A camera cradle hangs on two cross rods in the nose of a quadcopter. One bushing design should serve both, four to a craft. Datum: the outer face of a 2.5 mm side plate with a 7.5 mm hole.

At the rear a 4.5 mm rod turns in the bushings as the cradle tilts, by hand and seldom. It should have no play. At the front a 4.6 mm rod must be held fast. It ends 1.7 mm outside the datum, and a 9 mm washer, 0.8 mm thick, lies on its end. The cradle's own plates run 2.5 mm outside the datum. A thumb screw in each end of the front rod clamps them against the washers.

A hard camera stop puts 74 N on one bushing. Motor vibration should be damped on its way to the camera. We need 1,200 a year.

Polypropylene slides without grease and gives enough for a press fit. It does not keep motor vibration from the camera: with a wall of 1.5 mm each bushing has a stiffness of about 10 kN/mm, so a 1.5 kg camera resonates on the four near 800 Hz, while the motors turn at some 200 to 400 Hz. A bushing soft enough to do so, at about 70 N/mm, would give 1 mm under the 74 N stop and could not hold the front rod fast. So the bushing stays hard, and I ask the cradle's designer for four rubber mounts of about 70 N/mm each between cradle and camera, at the corners of the camera's base. They are bolted through, so that the camera stays on if the rubber tears. Together they give 280 N/mm, which brings the resonance of 1.5 kg down to about 70 Hz; at 200 Hz about a seventh of the vibration then reaches the camera. A lighter camera needs softer mounts in proportion. I turn the bushing, since the fits are a few hundredths. Sleeve, flange and bore come out of one chucking and are therefore concentric.

The sleeve is 7.56 mm for the 7.5 mm hole and 3.5 mm long. The bore is 4.53 mm. Pressing the sleeve in closes it onto the 4.5 mm rod, and the 4.6 mm rod becomes a press fit in the same part.

The flange is 12 mm across and 2.45 mm thick, so it fills the gap to the cradle with 0.05 mm to spare. A 9.3 mm recess keeps the washer captive. Its floor stands 0.04 mm proud of the rod's end, so the washer also presses the flange home.

74 N on about 4.5 x 4.6 mm of bore is 3.6 MPa.

The part in CadQuery (millimetres):

```python
"""Slider bushing. The flange stands on z = 0."""

import cadquery as cq

SIDE_T = 2.5
WIDE_WASHER_D, WIDE_WASHER_T = 9, 0.8  # DIN 9021 M3
PINCH = 0.04  # a side plate is sprung so far by what screws draw against it
BODY_W = 20
SIDE_X = BODY_W / 2
SKIN_X = SIDE_X + SIDE_T
CRADLE_W = 30
CRADLE_X = CRADLE_W / 2
ROD_D = 4.5
ROD_BORE = ROD_D + 0.03  # as reamed; pressing the bushing in closes it onto the rod
CLAMP_ROD_L = CRADLE_W - 2 * WIDE_WASHER_T
BUSH_HOLE, BUSH_PRESS, BUSH_FLANGE_D, BUSH_SLEEVE_L = 7.5, 0.06, 12, 3.5
BUSH_NOSE, BUSH_LEAD, BUSH_END_PLAY = 0.8, 0.3, 0.05
BUSH_FLANGE_T = CRADLE_X - SKIN_X - BUSH_END_PLAY
BUSH_SEAT_D, BUSH_SEAT_T = WIDE_WASHER_D + 0.3, CLAMP_ROD_L / 2 - SKIN_X + PINCH  # the clamp washer lies captive in the flange


def turned(profile):
    """The half section (radius, z) of a turned piece."""
    return cq.Workplane("XZ").polyline(profile).close()


bore, sleeve, flange, seat = ROD_BORE / 2, (BUSH_HOLE + BUSH_PRESS) / 2, BUSH_FLANGE_D / 2, BUSH_SEAT_D / 2
bushing = (
    turned([(bore, -BUSH_SLEEVE_L), (sleeve - BUSH_NOSE, -BUSH_SLEEVE_L), (sleeve, BUSH_NOSE - BUSH_SLEEVE_L), (sleeve, 0), (flange, 0),
            (flange, BUSH_FLANGE_T), (seat, BUSH_FLANGE_T), (seat, BUSH_SEAT_T), (bore, BUSH_SEAT_T)])
    .revolve(360, (0, 0, 0), (0, 1, 0))
    .edges("%CIRCLE").edges(cq.selectors.RadiusNthSelector(0))
    .chamfer(BUSH_LEAD)
)

result = bushing
```
